- Seals the bolted lid of a transformer tank full of mineral oil, for the transformer's life.
- The tank is 1520 x 580 mm inside, with walls 1.5 mm thick. A flat steel rim surrounds the walls, 4 mm below their top edge.
- The lid is drawn down until it rests on the walls' edge, so the gasket works in a gap of 4 mm.
- Twenty M12 bolts stand on a rectangle of 1580 x 640 mm about the tank's middle. Their holes in the lid are 13.5 mm.
- The gasket must lie between the walls and those holes.
- Pressure: up to 0.3 bar, where a relief valve opens.
- Hot oil inside; outdoor air down to -45 °C.
- Needed: 120 a year.

Hot mineral oil calls for nitrile rubber, which it hardly swells. Whether this nitrile still seals at -45 °C is to be tested.

The sheet is 5 mm thick and the gap 4, so the rubber is always squeezed by a fifth. The steel edge sets that squeeze, not the fitter's torque, and the bolts cannot crush the gasket.

The band is only 12 mm wide, since a wider one would need more force from the same bolts. It measures 1538 x 598 mm inside and 1562 x 622 outside. That leaves 7.5 mm to the walls, where the rubber can bulge, and just over 2 mm to the lid's bolt holes, so it needs no holes of its own.

At 0.3 bar the oil lifts the lid with 0.03 x 1538 x 598 = 28 kN, or 1.4 kN a bolt.

It is cut from sheet as one closed ring, without a joint that could leak. At 120 a year a mould of this size would not pay.

The model, in build123d:

```python
"""Lid gasket. A narrow band between the walls' edge and the bolts, which takes 7 kN a bolt."""

from build123d import *

CUT = Mode.SUBTRACT
TANK_L = 1520
TANK_W = 580
GASKET_T = 5
GASKET_W = 12
GASKET_SETBACK = 9

inside = 2 * GASKET_SETBACK
with BuildPart() as piece:
    with BuildSketch():
        RectangleRounded(TANK_L + inside + 2 * GASKET_W, TANK_W + inside + 2 * GASKET_W, GASKET_W + 5)
        RectangleRounded(TANK_L + inside, TANK_W + inside, 5, mode=CUT)
    extrude(amount=GASKET_T)

result = piece.part
```
